Three tray conveyors in each cell have a driven drum, and I'd like you to design its barrel.

The belt is 300 mm wide and 2 mm thick. On two of the conveyors it runs from the drum straight onto a bed, whose face is 25 mm above the drum's axis. It has to stay centred without guides. The side plates are 306 mm apart. Leave 2 mm free at each side. The bearings' centres are 342 mm apart. A shaft stub goes into each end: its plug is 45.02 mm in diameter and 35 mm long, and behind it is a collar 3 mm thick. For service the drum is drawn out through a 52 mm hole in the side plate.

The gearmotor gives 15 N m, 30 at peak. The belt may pull with 2 kN in all. Water and cleaning agents reach everything. 75 a year.

The bed fixes the diameter at 50 mm, which also passes the 52 mm hole. The length is 306 less two gaps of 2 mm and two collars of 3 mm, so 296 mm.

I start from stainless 304 tube with a 3 mm wall. Spread over the belt's width, 2 kN bends it at mid-length with 1 kN x (171 - 75) mm = 96 N m. Over 4,912 mm³ that is 20 MPa.

The belt centres itself on a crown. The middle stays cylindrical, and over the last 100 mm at each end the radius falls by 0.4 mm.

Both ends are bored to 45 mm, 36 mm deep. The tube's own bore isn't true enough to locate a shaft. A turned seat lets the stubs be pressed in straight before they are welded. The wall at the ends is still 2.1 mm, and 30 N m twists it with only about 4 MPa.

The part in build123d (millimetres):

```python
"""Belt drum."""

import math
from build123d import *

PLATE = 3
BELT_HALF = 153
ROLLER_D = 50
STUB_PLUG = 35
DRUM_GAP = 2
DRUM_BORE = 45  # bored at both ends, so that the stubs are pressed in true before they are welded
CROWN, CROWN_TAPER = 0.4, 100  # drums and idlers fall away toward both ends, which centres the belts
CUT = Mode.SUBTRACT
UP = (0, 0, 1)
RIGHT = (1, 0, 0)
BACK = (0, 1, 0)
CENTRE = [(0, 0)]


def level(axis, at):
    return {"X": Plane.YZ.offset(at), "Y": Plane.XZ.offset(-at), "Z": Plane.XY.offset(at)}[axis]


def outline(points):
    """A closed sketch through points (u, v) or (u, v, corner radius)."""
    with BuildSketch(mode=Mode.PRIVATE) as sketch:
        Polygon(*[p[:2] for p in points], align=None)
        for radius in sorted({p[2] for p in points if len(p) > 2 and p[2]}):
            spots = [p[:2] for p in points if p[2:] == (radius,)]
            fillet([v for v in sketch.vertices() if any(math.dist((v.X, v.Y), s) < 1e-4 for s in spots)], radius)
    return sketch.sketch


def push(sketch, axis, start, end, mode=Mode.ADD):
    way = {"X": RIGHT, "Y": BACK, "Z": UP}[axis]
    extrude(level(axis, min(start, end)) * sketch, abs(end - start), dir=way, mode=mode)


def boss(axis, start, end, diameter, centres=CENTRE, mode=Mode.ADD):
    with BuildSketch(mode=Mode.PRIVATE) as sketch:
        with Locations(*centres):
            Circle(diameter / 2)
    push(sketch.sketch, axis, start, end, mode)


def holes(axis, start, end, diameter, centres=CENTRE):
    boss(axis, start, end, diameter, centres, CUT)


def turned(points, mode=Mode.ADD):
    """Revolves a half section of (radius, z) points about z."""
    revolve(Plane.XZ * outline(points), Axis.Z, mode=mode)


def crowned(start, end):
    r = ROLLER_D / 2
    turned([(0, start), (r - CROWN, start), (r, start + CROWN_TAPER), (r, end - CROWN_TAPER), (r - CROWN, end), (0, end)])


half = BELT_HALF

length = 2 * (half - DRUM_GAP - PLATE)
with BuildPart() as drum:
    crowned(0, length)
    holes("Z", 0, length, ROLLER_D - 2 * PLATE)
    for start in (0, length - STUB_PLUG - 1):
        holes("Z", start, start + STUB_PLUG + 1, DRUM_BORE)

result = drum.part
```
